A home robot looks round itself with an infrared laser scanner, in a slot between a deck and the head above it. This piece is the head's foot, and closes the slot at both sides without blocking the beam. Heights count from the deck, bearings from the front. The beam sweeps level at 7.4 mm from a central turret 52 mm across. Four pillars of the head, 13 mm wide at the foot, end at 1.8 mm and stand on this piece. They are at bearings of ±46 degrees, reaching in to 52 mm radius, and ±124 degrees, reaching in to 60 mm. M3 screws pass down through them at 65.5 mm radius. The head's ceiling is at 13.4 mm; the pillars widen toward it by 2 degrees a side and meet it in a 2 mm radius. Two cable collars of 8.8 x 7.8 mm rise from the deck at 58 mm radius, ±46 degrees. The deck is flat out to 70.6 mm. A hand on the head presses down with 150 N. 2,000 a year.

Foot and windows can be one moulding if the whole piece passes infrared, so I use black, infrared-clear polycarbonate, which is also tough under the pillars. The flat ring fills the 1.8 mm between deck and pillars. It runs from 59 to 67.5 mm radius, with a pad under each pillar out to 70 mm, so the load goes straight down in compression. Holes 0.15 mm larger all round than the deck's collars locate it, and 3.4 mm holes pass the screws.

A window rises on each side between the front and rear pillars, 1.8 mm thick and 11.3 mm high. It ends 0.3 mm under the ceiling and keeps the same gap sideways to the pillars, so the head never rests on it. At the window's top corners the gap, measured square to the pillars' radius, narrows to 0.14 mm. It leans outward by 29 degrees. What its inner face reflects of the level beam goes up at 58 degrees instead of back into the receiver.

Front and rear stay open. The mould's core rises outside each window to form the overhanging face.

The part in FreeCAD (millimetres):

```python
"""Scanner ring. The head's foot, with an infrared-clear window on each side; z = 0 is its top, where the pillars stand."""

import math
import FreeCAD as App
import Part
from FreeCAD import Vector

LEFT, RIGHT = 1, -1
SIDES = (LEFT, RIGHT)
UP = Vector(0, 0, 1)


def sin(degrees):
    return math.sin(math.radians(degrees))


def cos(degrees):
    return math.cos(math.radians(degrees))


def tan(degrees):
    return math.tan(math.radians(degrees))


def polar(radius, bearing, z=0):
    return Vector(radius * sin(bearing), -radius * cos(bearing), z)


WALL = 2
M3_CLEAR = 3.4
DECK_Z = 146.6
RING_BORE_R, RING_T, WINDOW_R, WINDOW_T, WINDOW_PLAY, FOOT_R = 59, 1.8, 67.5, 1.8, 0.3, 70
CEILING_Z = 160
FLARE = 29
PILLAR_H = CEILING_Z - DECK_Z - RING_T
PILLARS = [(side * bearing, inner) for bearing, inner in ((46, 52), (124, 60)) for side in SIDES]  # bearing, inner radius
PILLAR_W, PILLAR_BLEND, PILLAR_SCREW_R = 13, 2, 65.5
CABLE_WAY_R = 58
COLLAR_SIZE = (8.8, 7.8)
COLLAR_H = 7.8
COLLAR_TAPER = 0.6
COLLAR_PLAY = 0.15
SEAM = PILLARS[0][0] - 90  # turns the seams of round faces to the middle of a pillar


def rounded_rectangle(width, depth, radius, centre, bearing):
    """A closed wire, level, turned to that bearing."""
    x, y = width / 2, depth / 2
    edges = []
    corners = [(x - radius, y - radius, 0), (radius - x, y - radius, 90),
               (radius - x, radius - y, 180), (x - radius, radius - y, 270)]
    arcs = [[Vector(cx + radius * cos(a), cy + radius * sin(a), 0) for a in (start, start + 45, start + 90)]
            for cx, cy, start in corners]
    for arc, following in zip(arcs, arcs[1:] + arcs[:1]):
        edges.append(Part.Arc(*arc).toShape())
        edges.append(Part.LineSegment(arc[2], following[0]).toShape())
    wire = Part.Wire(edges)
    wire.Placement = App.Placement(centre, App.Rotation(UP, bearing))
    return wire


def collars(grow):
    """The deck's two collars, on which scanner ring and front pillars are located; shrunk or grown, their holes."""
    both = []
    for bearing, _ in PILLARS[:2]:
        sections = []
        for z in (COLLAR_H, -WALL):
            spread = grow + (COLLAR_H - z) * tan(COLLAR_TAPER)
            width, depth = [size + 2 * spread for size in COLLAR_SIZE]
            sections.append(rounded_rectangle(width, depth, 2.5 + spread, polar(CABLE_WAY_R, bearing, z), bearing))
        both.append(Part.makeLoft(sections, True, True))
    return both


def pillar_body(bearing, grow=0.0):
    """A pillar of the head, before the head's cone trims it."""
    foot, head = PILLAR_W / 2 + grow, PILLAR_W / 2 + grow + PILLAR_H * tan(2)
    half = [(foot, -PILLAR_H - grow), (head, 0), (head + 3, 0), (head + 3, 1)]
    points = [Vector(x, -40, z) for x, z in [*half, *[(-x, z) for x, z in half[::-1]]]]
    pillar = Part.Face(Part.makePolygon([*points, points[0]])).extrude(Vector(0, -50, 0))
    blends = [e for e in pillar.Edges
              if abs(e.CenterOfMass.z) < 0.01 and abs(abs(e.CenterOfMass.x) - head) < 0.01]
    pillar = pillar.makeFillet(PILLAR_BLEND, blends)
    return pillar.rotated(Vector(0, 0, 0), UP, bearing)


def flared(radius, bottom, top):
    """A cone of the head's flare, with that radius at z = 0."""
    cone = Part.makeCone(radius + bottom * tan(FLARE), radius + top * tan(FLARE), top - bottom, Vector(0, 0, bottom))
    return cone.rotated(Vector(0, 0, 0), UP, SEAM)


def window_bays():
    """The room on each side between a front and a rear pillar."""
    front, rear = PILLARS[0][0], PILLARS[2][0]
    bays = []
    for side in SIDES:
        points = [polar(radius, side * bearing) for radius, bearing in ((62, front), (86, front), (90, (front + rear) / 2), (86, rear), (62, rear))]
        bay = Part.Face(Part.makePolygon([*points, points[0]])).extrude(Vector(0, 0, PILLAR_H - WINDOW_PLAY))
        bays.append(bay)
    pillars = [pillar_body(bearing, WINDOW_PLAY).translated(Vector(0, 0, PILLAR_H)) for bearing, _ in PILLARS]
    return bays[0].fuse(bays[1]).cut(pillars)


windows = flared(WINDOW_R, 0, PILLAR_H).cut(flared(WINDOW_R - WINDOW_T / cos(FLARE), 0, PILLAR_H))
windows = windows.common(window_bays())

base = Vector(0, 0, -RING_T)
foot = Part.makeCylinder(WINDOW_R, RING_T, base).cut(Part.makeCylinder(RING_BORE_R, RING_T, base))
foot = foot.rotated(Vector(0, 0, 0), UP, SEAM)
pads = []
for bearing, inner in PILLARS:
    pad = rounded_rectangle(PILLAR_W - 0.4, FOOT_R - inner, 1.5, polar((inner + FOOT_R) / 2, bearing, -RING_T), bearing)
    pads.append(Part.Face(pad).extrude(Vector(0, 0, RING_T)))
foot = foot.multiFuse(pads).removeSplitter()

ring = foot.fuse(windows).removeSplitter()
screws = [Part.makeCylinder(M3_CLEAR / 2, RING_T, polar(PILLAR_SCREW_R, bearing, -RING_T)) for bearing, _ in PILLARS]
ring = ring.cut(screws)
ring = ring.cut([collar.translated(base) for collar in collars(COLLAR_PLAY)])

result = ring
Part.show(result)
```
